A robot's neck turns in an opening in the roof of its chest. A ring is wanted that covers the gap and holds down the roof.

Datum: the neck axis, and the roof's highest line.

- The neck is 84 mm across from 4.5 mm above the datum upward, and turns ±90°.
- The roof is formed by two plastic shells, 2.5 mm thick, that meet on a line 10 mm ahead of the neck axis. Their opening is 80 mm across.
- Both roofs fall away from that line by 1.2°. They rest on the frame only within 20 mm of it, and each must be clamped there.
- The frame's aluminium plate is 12 mm thick; its top lies 3 mm below the datum.
- When the robot nods, its chin comes down to 20 mm above the datum, 61 mm ahead of the axis.
- Visible, and touched by hands; no load beyond a knock.
- 200 a year.

A plain ring turned from 6061 tube needs no tooling and bears the knocks and the screws' clamping without creeping, as plastic might. The 88 mm bore leaves 2 mm round the neck. At 17 mm high the ring overlaps the neck by 12.5 mm, so one cannot look into the chest, and it stays below the nodding chin.

The foot is 116 mm across and stands on the roof round the opening. The opening's edge lies 4 mm inside the bore, where the neck hides it: that is 2 mm wider all round. Above the foot the ring narrows to 108 mm.

Four M3 screws pass through the roof into the frame plate. They are not evenly spaced: at 2° and −26° on each side they stand about 11.6 mm from the shells' joint, two in each shell, where the roof rests on the frame. Their heads are sunk 10 mm, out of sight from the side.

The foot is flat while the roof slopes, which leaves a gap of about 1.5 mm at the rear. I accept that in exchange for a simple turned part.

The model, in OpenSCAD:

```openscad
// Collar.

$fn = 96;

eps = 0.01;

screw_clearance = 3.4;  // M3
cap_head = 5.5;         // ISO 4762
lead_in = 0.5;

// Collar
foot = 116;
top = 108;
bore = 88;
high = 17;

// Collar bolts
bolt_circle = 98;
bolt_angles = [2, -26];
sink = 10;

module counterbored(d, head, sink, depth) {
    translate([0, 0, -depth - eps])
        cylinder(d = d, h = depth + 2 * eps);
    translate([0, 0, -sink])
        cylinder(d = head, h = sink + eps);
}

module body() {
    rotate_extrude($fn = 360)
        polygon([
            [bore / 2, 0],
            [foot / 2, 0],
            [foot / 2, 3],
            [top / 2, 9],
            [top / 2, high - 1],
            [top / 2 - 1, high],
            [bore / 2 + lead_in, high],
            [bore / 2, high - lead_in]
        ]);
}

difference() {
    body();
    for (angle = bolt_angles, side = [0, 1])
        mirror([side, 0, 0])
            rotate([0, 0, angle])
                translate([bolt_circle / 2, 0, high])
                    counterbored(screw_clearance, cap_head + 1, sink, high);
}
```
